A phone head tilts in a yoke and is locked by a knob on an M4 screw, whose nut sits in the head. Tilting the head by hand with the lock half tight must not turn the screw. Design the piece between knob and head, which is also the head's pivot on the knob's side, 100,000 a year. Measured inwards from a seat 15.4 mm across, sunk 1.2 mm into the yoke's cheek, the cheek is 5 mm thick with an 8.25 mm hole. The head's face follows at 6.0 mm, with a 1 mm rubber ring of 8.4 mm bore between it and the cheek. In that face are crossed slots, 2.1 mm wide and 2.5 mm deep, within an 8.1 mm circle. The knob presses with 280 N, all of which has to squeeze cheek and rubber. The cheek's rubbing can put up to 0.5 N m on the piece.

If the knob rubbed on the cheek, each tilt would turn it. So the knob bears on a flanged sleeve that is keyed to the head, and knob, screw and nut tilt together.

Four dogs, 2 mm wide, stand in the crossed slots. At a mean radius of 3 mm, 0.5 N m puts about 42 N on each, or some 12 MPa in shear. Bending is the harder load: before the rubber is squeezed, the force acts 0.6 + 1.9 / 2 = 1.55 mm from the dog's root, and on a section 1.8 mm by 2 mm that makes some 54 MPa. Glass-filled nylon bears about twice that even when moist. The same stiff material carries the 280 N on the flange, at about 2.5 MPa against the cheek.

The flange is 14.6 mm across and 1.5 mm thick, so it stands 0.3 mm out of its seat and the knob can't touch the cheek. The 8 mm shank turns in the cheek's hole as the head's pivot. It is 5.4 mm long and stops 0.6 mm short of the head's face. That leaves travel to squeeze the rubber, and the 2.5 mm dogs still enter the slots by 1.9 mm before it is taken up. The bore clears the M4 screw by 0.3 mm. It is moulded in a two-plate tool, parted under the flange.

CAD program (CadQuery, mm):

```python
"""Lock sleeve. The head's pivot on the knob's side, and a keyed washer under the knob: its four dogs stand in the head, so that knob, bolt and nut tilt as one and the lock keeps its setting.
The flange bears on the cheek at z = 0; inwards, toward the head, is -z"""

from math import radians, tan
import cadquery as cq

DRAFT = 0.6  # degrees, on moulded walls
YOKE_W = 56
LOCK_D, LOCK_FLANGE_D, LOCK_FLANGE_T, LOCK_SINK = 8, 14.6, 1.5, 1.2  # the lock sleeve; its flange is sunk in the right cheek
DOG_W = 2
DOG_L = 2.5
LOCK_TAKE_UP = 0.6
BOLT_D = 4
FRICTION_SINK = 0.4
TRUNNION_X = 21.2
FRICTION_X = TRUNNION_X - FRICTION_SINK
KNOB_X = YOKE_W / 2 - LOCK_SINK + LOCK_FLANGE_T


def turned(points):
    """A solid of revolution about z through (radius, z) corners."""
    return cq.Workplane("XZ").polyline(points).close().revolve(360, (0, 0, 0), (0, 1, 0))


def block(x, y, bottom, height):
    """A block centred on z, standing on the level bottom."""
    return cq.Workplane("XY", origin=(0, 0, bottom)).box(x, y, height, centered=(True, True, False))


bore, r, shank = BOLT_D / 2 + 0.15, LOCK_D / 2, KNOB_X - LOCK_FLANGE_T - FRICTION_X - LOCK_TAKE_UP
lean = (shank + DOG_L) * tan(radians(DRAFT))
tip = -shank - DOG_L
width = LOCK_FLANGE_D + 1

# the full round above, a cross of dogs below
envelope = (
    block(width, width, -shank, shank + LOCK_FLANGE_T)
    .union(block(width, DOG_W, tip, DOG_L))
    .union(block(DOG_W, width, tip, DOG_L))
)

result = (
    turned([(bore, tip), (r - lean - 0.4, tip), (r - lean, tip + 0.4), (r, 0), (LOCK_FLANGE_D / 2, 0), (LOCK_FLANGE_D / 2, LOCK_FLANGE_T), (bore + lean + 0.02, LOCK_FLANGE_T)])
    .intersect(envelope)
    .faces("<Z").edges("%LINE").chamfer(0.3)
)
```
